Behind a gear case a shaft end carries two switching cams and, through a coupling, turns an encoder. One part should hold the encoder and both proximity switches. Heights are from the cover's face, positions from the shaft's axis.

1. Cover: two M5 threads at (65, 16) and (-65, -16). A raised boss of 80 mm diameter lies between. A sight glass begins 26 mm to one side.
2. Cams: 62 mm over the lobes, at heights 22 and 36.
3. Switches: M12, 50 long, with a nut on each side of their support. One points at each cam from opposite sides, its tip 33 from the axis.
4. Encoder: pilot 20, three M3 on a 30 circle, mounting face at height 82, on the axis.
5. It must come off whole, with its sensors set.
6. Warm, oily air; 400 a year.

All three sensors look at one shaft, so I bridge it with a single strip: two feet, two legs and a top. It is 2 mm DC01, laser-cut and bent four times, then zinc plated. The feet are bent before the legs.

The legs stand 104 mm apart inside. From a switch tip at 33 to the leg at 52 there are 19 mm, enough for the inner 6 mm nut and some adjustment. Each leg has one 12.5 mm hole, at 22 on one side and 36 on the other, in line with its cam.

The top's outer face is at 82, with a 20.4 mm hole for the encoder's pilot. The strip is 50 mm wide, 25 to each side, so it stays off the sight glass. Foot holes of 6 mm for M5 let the encoder be lined up with the shaft before the screws are tightened. With the coupling loosened, those two screws also free the whole set.

The part in CadQuery (millimetres):

```python
"""Sensor bracket. A bridge over the cams: a switch in each leg, the encoder on top."""

import cadquery as cq

CLEARANCE = {3: 3.4, 4: 4.5, 5: 5.5, 6: 6.6, 8: 9, 10: 11, 12: 13.5}
CAM_AT = (22, 36)
BRIDGE = (104, 50, 80)
BRIDGE_T = 2
BRIDGE_FOOT = 73
BRIDGE_SCREWS = ((65, 16), (-65, -16))
ENCODER_PILOT = 20
ENCODER_CIRCLE = 30

inside = BRIDGE[0] / 2
outside = inside + BRIDGE_T
height = BRIDGE[2] + BRIDGE_T

# The bent sheet, with sharp corners at first
bracket = (
    cq.Workplane("XZ")
    .polyline([
        (-BRIDGE_FOOT, 0), (-inside, 0), (-inside, BRIDGE[2]),
        (inside, BRIDGE[2]), (inside, 0), (BRIDGE_FOOT, 0),
        (BRIDGE_FOOT, BRIDGE_T), (outside, BRIDGE_T), (outside, height),
        (-outside, height), (-outside, BRIDGE_T), (-BRIDGE_FOOT, BRIDGE_T),
    ])
    .close()
    .extrude(BRIDGE[1] / 2, both=True)
)

# Bends, to an inner radius of the sheet's thickness
bracket = (
    bracket.edges("|Y")
    .edges(cq.selectors.BoxSelector(
        (-outside - 1, -1, BRIDGE_T / 2), (outside + 1, 1, height - BRIDGE_T / 2)
    ))
    .fillet(BRIDGE_T)
    .edges("|Y").edges(">Z")
    .fillet(2 * BRIDGE_T)
    .edges("|Y")
    .edges(cq.selectors.BoxSelector(
        (-outside - 1, -1, -BRIDGE_T / 2), (outside + 1, 1, BRIDGE_T / 2)
    ))
    .fillet(2 * BRIDGE_T)
)

# Screw holes in the feet
bracket = bracket.cut(
    cq.Workplane("XY")
    .pushPoints(BRIDGE_SCREWS)
    .circle((CLEARANCE[5] + 0.5) / 2)
    .extrude(BRIDGE_T)
)

# Encoder pilot and its screws
encoder = cq.Workplane("XY", origin=(0, 0, BRIDGE[2]))
bracket = bracket.cut(
    encoder.circle((ENCODER_PILOT + 0.4) / 2).extrude(BRIDGE_T)
).cut(
    encoder.polarArray(ENCODER_CIRCLE / 2, 90, 360, 3)
    .circle(CLEARANCE[3] / 2)
    .extrude(BRIDGE_T)
)

# A switch in each leg
for x, z in ((inside, CAM_AT[0]), (-outside, CAM_AT[1])):
    bracket = bracket.cut(
        cq.Workplane("YZ", origin=(x, 0, z)).circle(12.5 / 2).extrude(BRIDGE_T)
    )

result = bracket
```
